The inner end of each detachable drone wing needs a closing rib, with its outside face at the joint; left and right together make 400 a year. Datum: the root's leading edge, x aft, z up from the chord plane. The root is 360 mm long.

The skins' inside stands, above and below the plane: 26 and 21 mm at x = 56, 22 and 22 at 116, 10 and 17 at 201, 4 and 11 at 266.

These pass through or are glued in:
- wing spar, 20 mm tube, at x = 82, z = 0, swept back 27.6°
- joiner's socket, 22 mm tube, at x = 201, z = −3.5
- connector, 20 × 8 mm, at x = 237, z = −3.5
- incidence pin, 8 mm, at x = 266, z = −3.5
- latch stud, 5 mm, sliding, at x = 120, z = 16

At 4 g the spar passes about 100 N up or down into the rib. The latch's housing is glued to its inner face.

Everything that locates the wing meets in this rib, so it has to be stiff and hold its holes in place while the plastic skins grow in the sun. Plywood does that at low weight, and a router cuts it from 6 mm sheet with square edges. One shape serves both wings, turned over.

The outline follows the skins less 0.15 mm for glue. It starts just behind the nose and stops 50 mm ahead of the trailing edge, where only about 7 mm of height is left.

The socket's hole is 22.2 mm and leaves about 2.5 mm of wood above and below. The swept spar needs a long hole, 25.9 × 20.2 mm, to pass a square-cut plate. The pin's hole is 8.1 mm, close enough to set the incidence; the stud gets 5.3 mm so that it slides. Two windows, 36 × 23 mm ahead of the spar and 38 × 13 mm ahead of the socket, save mass.

The connector's opening is 20.2 × 8.2 mm, with its four corners relieved, since no router cuts them sharp. In a plain opening a 2 mm cutter leaves 1 mm radii, and the square connector fouls them by about 0.3 mm. So the cutter runs 0.6 mm further into each corner, along the diagonal, which clears the connector's corners by about 0.3 mm.

The model, in build123d:

```python
"""Root rib.

x runs forward and is 0 at the aircraft's nose, so the root's leading edge lies at x = -244; y is the height above the chord plane, and z the thickness from its middle. These are the part's own axes: in the constants, and as the station of a skin, rib or spar, y is the distance out from the aircraft's middle, and z is height.
"""

import math
from bisect import bisect
from build123d import *

ROOT_Y, TIP_Y, JOINT_GAP = 215, 955, 0.6  # where panels and winglets part
WING_WALL = 0.8
SEAM, BOND = 0.1, 0.15  # half the glue line between two skins; glue line on a skin
LEADING = [(-30, -6), (0, 0), (30, -6), (60, -27), (85, -60), (105, -98), (130, -150), (160, -195), (190, -226), (ROOT_Y, -244),
           (300, -289), (500, -396), (700, -503), (790, -552), (860, -598), (910, -639), (TIP_Y, -684)]  # y, x
TRAILING = [(0, -688), (56, -688), (66, -682), (85, -660), (125, -626), (170, -607), (200, -603), (ROOT_Y, -604)]  # y, x
SWEEP = 18.6  # trailing edge and hinge line
EDGE, WEDGE, WEDGE_L = 0.6, 0.075, 60  # half the trailing edge; slope and length of the straight run ahead of it
CAMBER = {1: 0.206, -1: 0.007}  # fullness of the section above and below
REFLEX = 0.04  # rise of the mean line to the trailing edge; it trims the wing for cruise with the balance point at x = -395
CROWN = {1: [(-688, 0), (-640, 18), (-540, 34), (-440, 47), (-340, 59), (-260, 67), (-190, 70), (10, 70)],  # x, height of the deck
         -1: [(-688, 0), (-640, 16), (-540, 46), (-440, 66), (-340, 74), (-260, 75), (-190, 75), (10, 75)]}  # depth of the keel
CROWN_SPAN = {1: 320, -1: 230}  # where deck and belly would fall to the chord plane
NOSE = {1: (190, 3.4), -1: (290, 1.7)}  # length and bluntness of the nose, above and below
SHOULDER = [(-688, 72), (-540, 110), (-400, 129), (-250, 133), (10, 133)]  # x, half the width of the pod
BLEND, BLEND_OUT = 76, {1: 38, -1: 30}  # run from pod to wing, and its end outside the shoulder
NACELLE_Y, NACELLE_END, NACELLE_R = 162, -689, 32
NACELLE = [(NACELLE_END, NACELLE_R), (-640, NACELLE_R), (-595, 31), (-550, 26.5), (-515, 20), (-490, 12.5), (-476, 5)]  # x, radius
FAIRING_H, FAIRING_W = 7, 14  # fillet between nacelle and wing
END_RIB_T = 6
SLOT_PLAY = 0.2
JOINER_X = -445
JOINER_Z = -3.5
JOINER_D = 20
SOCKET_D = 22
PIN_X, PIN_D, PLUG_X, PLUG = -510, 8, -481, (20, 8)  # level with the joiner
CUTTER_D, CUTTER_IN = 2, 0.5  # router's cutter; how far inside the connector's edges its centre stops in the corners
SPAR_X = -326
SPAR_SWEEP = 27.6
LATCH_X = {"root": -364, "tip": -738}
LATCH_IN = 18
LATCH_DROP = 6.6
STUD_D = 5
ROOT_OUT = ROOT_Y + JOINT_GAP / 2
TAN_SWEEP = math.tan(math.radians(SWEEP))


def faired(rows, at):
    """The value at a station, on a smooth curve through rows of (station, value) that never overshoots them."""
    k = min(max(bisect([r[0] for r in rows], at) - 1, 0), len(rows) - 2)
    rates = [(rows[i + 1][1] - rows[i][1]) / (rows[i + 1][0] - rows[i][0]) for i in (max(k - 1, 0), k, min(k + 1, len(rows) - 2))]
    p, q = (2 * a * b / (a + b) if a * b > 0 else 0 for a, b in zip(rates, rates[1:]))
    (x0, a), (x1, b) = rows[k], rows[k + 1]
    h, t = x1 - x0, (at - x0) / (x1 - x0)
    return (1 + 2 * t) * (1 - t) ** 2 * a + t * (1 - t) ** 2 * h * p + t * t * (3 - 2 * t) * b + t * t * (t - 1) * h * q


def ease(t):
    t = min(max(t, 0), 1)
    return t * t * (3 - 2 * t)


def leading(y):
    return faired(LEADING, abs(y))


def trailing(y):
    return faired(TRAILING, abs(y)) if abs(y) < ROOT_Y else TRAILING[-1][1] - (abs(y) - ROOT_Y) * TAN_SWEEP


def aerofoil(s, chord, side):
    """Height of the reflexed section at the fraction s of its chord; side is 1 above and -1 below."""
    nose = min(s * chord / max(chord - WEDGE_L, 0.6 * chord), 1)
    return (EDGE + (WEDGE - side * REFLEX) * chord * (1 - s)) * math.sqrt(nose * (2 - nose)) + CAMBER[side] * chord * math.sqrt(nose) * (1 - nose) ** 2.2


def height(s, y, side):
    """Height of the skin: the wing's section, blended into the pod and raised round the nacelles."""
    y, chord = abs(y), leading(y) - trailing(y)
    if y >= ROOT_Y:
        return aerofoil(s, chord, side)
    x, root_chord = leading(y) - s * chord, leading(ROOT_Y) - trailing(ROOT_Y)
    wing = aerofoil(s, root_chord + (chord - root_chord) * math.exp((y - ROOT_Y) / 150), side)
    length, bluntness = NOSE[side]
    nose = math.sqrt(1 - (1 - min(s * chord / (length - 0.6 * math.hypot(y, 10)), 1)) ** bluntness)
    crown = faired(CROWN[side], x + (trailing(0) - trailing(y)) * s ** 6)
    pod = (EDGE + crown * (1 - (y / CROWN_SPAN[side]) ** 2)) * nose
    body = wing + (pod - wing) * ease((faired(SHOULDER, x) + BLEND_OUT[side] - y) / BLEND)
    radius = faired(NACELLE, x) if x < NACELLE[-1][0] else 0
    return body + FAIRING_H * ease((radius - body) / 20) * ease((radius + FAIRING_W - abs(y - NACELLE_Y)) / 20) * ease((1 - s) * chord / 40)


def surface(x, y, side):
    return height(min(max((leading(y) - x) / (leading(y) - trailing(y)), 0), 1), y, side)


def outward(x, y, side):
    return Vector(surface(x - 0.5, y, side) - surface(x + 0.5, y, side), surface(x, y - 0.5, side) - surface(x, y + 0.5, side), side).normalized()


def skin_z(x, y, side, depth=0):
    """Height at which a layer lies that is depth inside the outer skin."""
    return side * (SEAM + surface(x, y, side)) - depth / outward(x, y, side).Z


def chordwise(u):
    """Fractions of the chord, close together at both edges."""
    return min((1 - math.cos(u * math.pi / 2) + ease(u)) / 2, 1)


def band(upper, lower):
    """A face between two curves."""
    with BuildSketch() as sketch:
        with BuildLine():
            Spline(*upper)
            Line(upper[-1], lower[-1])
            Spline(*lower)
            Line(lower[0], upper[0])
        make_face()
    return sketch.sketch


def edge_under(spots, across, side, depth):
    """The edge of an upright plate under a skin. spots: (place along the plate, x, y); across: half its thickness in x and y."""
    return [(u, side * min(side * skin_z(x + k * across[0], y + k * across[1], side, depth) for k in (1, -1))) for u, x, y in spots]


def between_skins(spots, across, wall):
    return band(*(edge_under(spots, across, side, wall + BOND) for side in (1, -1)))


def windows(*boxes):
    """Lightening holes and cable ways in the open sketch, each as (x0, x1, y0, y1)."""
    for x0, x1, y0, y1 in boxes:
        with Locations(((x0 + x1) / 2, (y0 + y1) / 2)):
            RectangleRounded(x1 - x0, y1 - y0, min(8, (x1 - x0) / 2.5, (y1 - y0) / 2.5), mode=Mode.SUBTRACT)


def holes(diameter, *spots):
    with Locations(*spots):
        Circle(diameter / 2, mode=Mode.SUBTRACT)


def stud_z(end):
    return skin_z(LATCH_X[end], ROOT_Y + LATCH_IN if end == "root" else TIP_Y - LATCH_IN, 1, WING_WALL) - LATCH_DROP


def rib_blank(y, thickness, wall, tail, front=None):
    """A rib from just behind the leading edge, or from front, to tail ahead of the trailing edge."""
    front, rear = front or leading(y + thickness / 2) - 6, trailing(y - thickness / 2) + tail
    spots = [(x, x, y) for x in (front + (rear - front) * chordwise(k / 24) for k in range(25))]
    add(between_skins(spots, (0, thickness / 2), wall))


def joint_rib(y, wall, stud_hole, pin_hole):
    rib_blank(y, END_RIB_T, wall, 50)
    holes(SOCKET_D + SLOT_PLAY, (JOINER_X, JOINER_Z))
    holes(stud_hole, (LATCH_X["root"], stud_z("root")))
    holes(pin_hole, (PIN_X, JOINER_Z))
    with Locations((PLUG_X, JOINER_Z)):
        Rectangle(PLUG[0] + SLOT_PLAY, PLUG[1] + SLOT_PLAY, mode=Mode.SUBTRACT)
    holes(CUTTER_D, *[(PLUG_X + i * (PLUG[0] / 2 - CUTTER_IN), JOINER_Z + j * (PLUG[1] / 2 - CUTTER_IN)) for i in (1, -1) for j in (1, -1)])  # corner reliefs for the square connector


SPAR_SIN, SPAR_COS = math.sin(math.radians(SPAR_SWEEP)), math.cos(math.radians(SPAR_SWEEP))


def spar_x(y):
    return SPAR_X - (y - ROOT_Y) * SPAR_SIN / SPAR_COS


def spar_hole(y, thickness):
    """Where the swept tube passes through a square-cut rib."""
    d, shift = JOINER_D + SLOT_PLAY, thickness * SPAR_SIN / SPAR_COS
    with Locations((spar_x(y), 0)):
        Rectangle(shift, d, mode=Mode.SUBTRACT)
        with Locations((shift / 2, 0), (-shift / 2, 0)):
            Ellipse(d / 2 / SPAR_COS, d / 2, mode=Mode.SUBTRACT)


y = ROOT_OUT + END_RIB_T / 2
with BuildPart() as rib:
    with BuildSketch():
        joint_rib(y, WING_WALL, STUD_D + 0.3, PIN_D + 0.1)
        spar_hole(y, END_RIB_T)
        windows((-306, -270, -8, 15), (-420, -382, -9, 4))
    extrude(amount=END_RIB_T / 2, both=True)

result = rib.part
```
